The hollow arm of a small quadcopter is open underneath. This part closes it, holds the motor and stands on the ground.

Datum: rotor axis at the joint with the arm; x outward along the arm, z up, mm.

- Arm: beam 9.2 wide, with 1.7 walls from x −57 to x −23; round end of radius 9.3 with a 1.0 wall, a lug that reaches x 11 and a nub of 2.4 diameter at x −2.9, y −9; hinge at x −73, y −2. From the hinge to x −56 the arm fills its own underside, except a strip from y −4.6 to −2.0 for the wires.
- 1.4 mm screws at x 9.3 and x −38.
- Motor: 7 diameter, 16 long, upright at x −8.85, top at z 0; up to 1.4 N mm. It must be held without glue and kept cool; air enters through holes in the arm above x −15.6.
- Two 0.6 mm wires run from the motor's lower end into the arm.
- The motor's pinion drives a gear on the rotor shaft, 14.9 across, with its teeth from z 1.2 up.
- Rotor bush: 3 diameter, 1.6 deep below z 0. The shaft needs backing from below while the propeller is pressed on.
- Ground: z −35.
- 300,000 a year; dry, dusty use.

Motor and leg share one upright axis and the bush's runs parallel to it, 8.85 mm outboard, so one ABS injection moulding can hold them with everything drawn along z.

A 1 mm plate follows the arm's outline and narrows to a tongue under the wires near the hinge. The motor stands in a sleeve with four crush ribs over most of its length. They measure 6.9 mm across against a 7 mm can, so they grip it without glue. A shoulder at z −16 carries the can's rim.

Below that the sleeve tapers into a hollow leg with a 3 mm tip at z −35. A fin on its inboard side contains a duct. The wires climb through it, and cooling air runs down it and leaves by a 1.6 mm vent.

Under the arm's air holes the plate deepens to 3.8 mm. The bush presses into a bored boss, with a 2 mm hole below for an anvil. Left solid between this boss and the motor's sleeve, the ABS would be 3.8 mm thick beside 1 mm walls, and would sink and pull the bush's seat out of true. So the dish round the boss runs on to the sleeve, hollowed from above to a 1 mm floor, leaving 1 mm walls round motor and bush and a 1 mm web between them. Low lips inside the round end and a rib along one side locate the cover and stiffen it.

CAD program (CadQuery, mm):

```python
"""Front right arm cover. The origin is on the hinge axis, at the joint with the arm; the brief's datum, the rotor axis, is at x 73, y 2 here."""

import math
import cadquery as cq

WALL = 1.0
SKIN = 1.1  # wall of the arms
PIN_DRAFT = 0.6
LEAD_IN = 0.3
PLAY = 0.1  # a side, between mouldings that run on each other
SCREW_HOLE = 1.6
LENGTH, OFFSET = 73, 2
FLARE = (3.9, -5.2)
FOOT = 35
BEAM_W = 9.2
FLARE_FROM = 13
EYE_R = 4.2
BEAM_WALL = 1.7
ROOT_RIBS_TO = 19
FORK_FROM = 3
LEAD_WAY = 2.6
SPINE_TO = 17
POD_R = 9.3
LUG = [(3, -8.6), (11, -4.6), (11, 4.6), (3, 8.6)]
LUG_SCREW = 9.3
BEAM_SCREW = -38
NUB, NUB_D = (-2.9, -9), 2.4
TUB_DEPTH, TUB_FROM, TUB_TO = 3.8, -33, -21  # the cover deepens under the holes
MOTOR_D = 7
MOTOR_L = 16
MOTOR_RIB_D, MOTOR_PRESS = 0.8, 0.1  # four crush ribs centre the can from end to end, and stand this much narrower than it
DUCT_VENT, DUCT_VENT_D, ANVIL_D = -4.5, 1.6, 2
MODULE = 0.3
PINION_TEETH = 11
GEAR_TEETH = 48
CENTRES = MODULE * (PINION_TEETH + GEAR_TEETH) / 2
BUSH_D = 3
BUSH_L = 2
BUSH_FLANGE_H = 0.4


def tan(degrees):
    return math.tan(math.radians(degrees))


def polar(r, degrees):
    return r * math.cos(math.radians(degrees)), r * math.sin(math.radians(degrees))


def oblong(x0, x1, y0, y1):
    return [(x0, y0), (x1, y0), (x1, y1), (x0, y1)]


def layers(*sections):
    """A faceted solid through (z, outline) sections."""
    wires = [cq.Wire.makePolygon([cq.Vector(x, y, z) for x, y in points], close=True) for z, points in sections]
    return cq.Workplane(obj=cq.Solid.makeLoft(wires, True))


def rib(x0, x1, y0, y1, root, tip):
    """A rib or pad of these sizes at its tip, which thickens toward its root."""
    grow = abs(tip - root) * tan(PIN_DRAFT)
    return layers((tip, oblong(x0, x1, y0, y1)), (root, oblong(x0 - grow, x1 + grow, y0 - grow, y1 + grow)))


def turned(*profile):
    """A solid of revolution about z, from (radius, z) corners."""
    return cq.Workplane("XZ").polyline(profile).close().revolve(360, (0, 0, 0), (0, 1, 0))


def post(d, root, tip, lead=0.0, draft=PIN_DRAFT):
    """A boss or pin of diameter d at its tip, with draft and a lead-in chamfer."""
    back = math.copysign(lead, root - tip)
    end = [(d / 2, tip + back), (d / 2 - lead, tip)] if lead else [(d / 2, tip)]
    return turned((0, root), (d / 2 + abs(tip + back - root) * tan(draft), root), *end, (0, tip))


def bore(d, mouth, floor, lead=LEAD_IN):
    """A straight seat or pilot hole with a lead-in at its mouth."""
    return turned((0, mouth), (d / 2 + lead, mouth), (d / 2, mouth + math.copysign(lead, floor - mouth)), (d / 2, floor), (0, floor))


def on_eye(point, way):
    """Where a line from the point touches the hinge's eye."""
    return polar(EYE_R, math.degrees(math.atan2(point[1], point[0]) + way * math.acos(EYE_R / math.hypot(*point))))


def leg_fin(by):
    """The fin behind the motor; with "by", the duct in it through which the leads climb."""
    rows = [(-WALL / 2 + by, 8.4, 2.15), (-MOTOR_L - 2 + by, 6.4, 1.95)]  # z, reach from the motor, half width
    if not by:
        rows.append((-MOTOR_L - 11, 2.5, 1.2))
    return layers(*((z, [(0, half - by), (-reach + 1.4, half - by), (-reach + by, half - 0.8 - 0.6 * by), (-reach + by, -half + 0.8 + 0.6 * by), (-reach + 1.4, -half + by), (0, -half + by)]) for z, reach, half in rows))


def duct_vent():
    """The rotor's wash enters by the cooling holes, runs down the duct along the can, and leaves here"""
    return post(DUCT_VENT_D, -MOTOR_L - 12, -MOTOR_L - 1).translate((DUCT_VENT, 0, 0))


def arm_cover():
    """The arm's underside, with the lower bush's seat, the motor's sleeve and the foot"""
    half, sleeve, can = BEAM_W / 2, MOTOR_D / 2 + WALL, MOTOR_D / 2
    outer, inner = OFFSET + half, OFFSET - half
    pod, motor = (LENGTH, OFFSET, 0), (LENGTH - CENTRES, OFFSET, 0)

    # the beam's inner edge widens into the root on a curve
    beam = (
        cq.Workplane("XY")
        .moveTo(LENGTH, inner)
        .lineTo(FLARE_FROM, inner)
        .tangentArcPoint(FLARE, relative=False)
        .lineTo(*on_eye(FLARE, -1))
        .lineTo(0, outer)
        .lineTo(LENGTH, outer)
        .close()
        .extrude(-WALL)
    )
    lug = cq.Workplane("XY", origin=pod).polyline(LUG).close().extrude(-WALL).edges("|Z and >X").fillet(2.5)
    disc = cq.Workplane("XY", origin=pod).circle(POD_R).extrude(-WALL)
    nub = cq.Workplane("XY", origin=pod).center(*NUB).circle(NUB_D / 2).extrude(-WALL)

    # The part of the root that reaches down through the cover, so that the shallow root is as strong as the beam
    spine = (
        cq.Workplane("XY")
        .polyline(oblong(-EYE_R, SPINE_TO + PLAY, inner + LEAD_WAY - PLAY, 2 * BEAM_W))
        .close()
        .extrude(-WALL)
        .edges("|Z and >X")
        .fillet(1.5 + PLAY)
    )
    eye = cq.Workplane("XY").circle(EYE_R + 0.15).extrude(-WALL)
    fork = cq.Workplane("XY").polyline(oblong(FORK_FROM - 4 * EYE_R, FORK_FROM, -3 * EYE_R, 3 * EYE_R)).close().extrude(-WALL)

    cover = beam.union(lug).union(disc).union(nub)
    cover = cover.cut(eye).cut(spine).cut(fork)  # it ends in a tongue under the leads, beside the arm's spine

    tub = layers((-WALL, oblong(TUB_FROM, -5, -half + 0.1, half - 0.1)), (-TUB_DEPTH, oblong(TUB_TO, -5, -half + 1.2, half - 1.2)))
    cover = cover.union(tub.translate(pod))
    cover = cover.union(turned((0, -WALL), (7.7, -WALL), (5.8, -TUB_DEPTH), (0, -TUB_DEPTH)).translate(pod))

    toe = [(sleeve - 0.05, -MOTOR_L - 2), (2.1, -FOOT + 0.6), (1.5, -FOOT)]
    cover = cover.union(turned((0, -WALL), (sleeve + 0.14, -WALL), *toe, (0, -FOOT)).translate(motor))
    cover = cover.union(leg_fin(0).translate(motor))

    # lips that locate it in the arm
    lips = (
        cq.Workplane("XY", origin=pod)
        .circle(POD_R - WALL - PLAY / 2)
        .circle(POD_R - 2 * WALL - PLAY)
        .extrude(0.8)
        .cut(cq.Workplane("XY", origin=pod).rect(2 * POD_R, BEAM_W).extrude(0.8))
    )
    cover = cover.union(lips)

    flank = OFFSET + half - BEAM_WALL - PLAY  # a rib locates and stiffens the end that reaches past the screw
    cover = cover.union(rib(ROOT_RIBS_TO + 1, LENGTH + BEAM_SCREW - 3, flank - SKIN, flank, 0, 2.8))

    # the dish under the gear
    dish = (
        turned((BUSH_D / 2 + WALL, 0), (6.9, 0), (5.3, WALL - TUB_DEPTH), (BUSH_D / 2 + WALL + 0.1, WALL - TUB_DEPTH))
        .cut(post(2 * sleeve + 0.3, -TUB_DEPTH, 0).translate((-CENTRES, 0, 0)))  # the wall of the motor's sleeve
        .cut(rib(-CENTRES, 0, -WALL / 2, WALL / 2, -TUB_DEPTH, 0))  # the web from there to the bush's boss
    )
    cover = cover.cut(dish.translate(pod))

    end = -CENTRES - sleeve
    hollow = layers((0, oblong(TUB_FROM, end, -half + WALL, half - WALL)), (WALL - TUB_DEPTH, oblong(TUB_TO, end - 0.1, -half + 1.9, half - 1.9)))
    cover = cover.cut(hollow.translate(pod))
    cover = cover.cut(bore(BUSH_D - 0.04, 0, BUSH_FLANGE_H - BUSH_L, 0.2).translate(pod))
    # an anvil backs the shaft through it while the hub is pressed on, and a punch drives it out of a worn gear
    cover = cover.cut(cq.Workplane("XY", origin=pod).circle(ANVIL_D / 2).extrude(-TUB_DEPTH))
    cover = cover.cut(cq.Workplane("XY", origin=pod).pushPoints([(LUG_SCREW, 0), (BEAM_SCREW, 0)]).circle(SCREW_HOLE / 2).extrude(-WALL))

    cover = cover.cut(turned((0, 0), (can + 0.35, 0), (can + 0.18, -0.2), (can + 0.03, -MOTOR_L), (0, -MOTOR_L)).translate(motor))
    crush_rib = post(MOTOR_RIB_D, -MOTOR_L, -0.4, LEAD_IN, draft=0).translate(motor)
    for angle in (45, 135, 225, 315):
        x, y = polar(can - MOTOR_PRESS / 2 + MOTOR_RIB_D / 2, angle)
        cover = cover.union(crush_rib.translate((x, y, 0)))
    cover = cover.cut(leg_fin(WALL).translate(motor)).cut(duct_vent().translate(motor))
    well = turned((0, -MOTOR_L), (can - 0.45, -MOTOR_L), (can - 0.5, -MOTOR_L - 1), (1.1, WALL - FOOT), (0, WALL - FOOT))
    return cover.cut(well.translate(motor))


result = arm_cover()
```
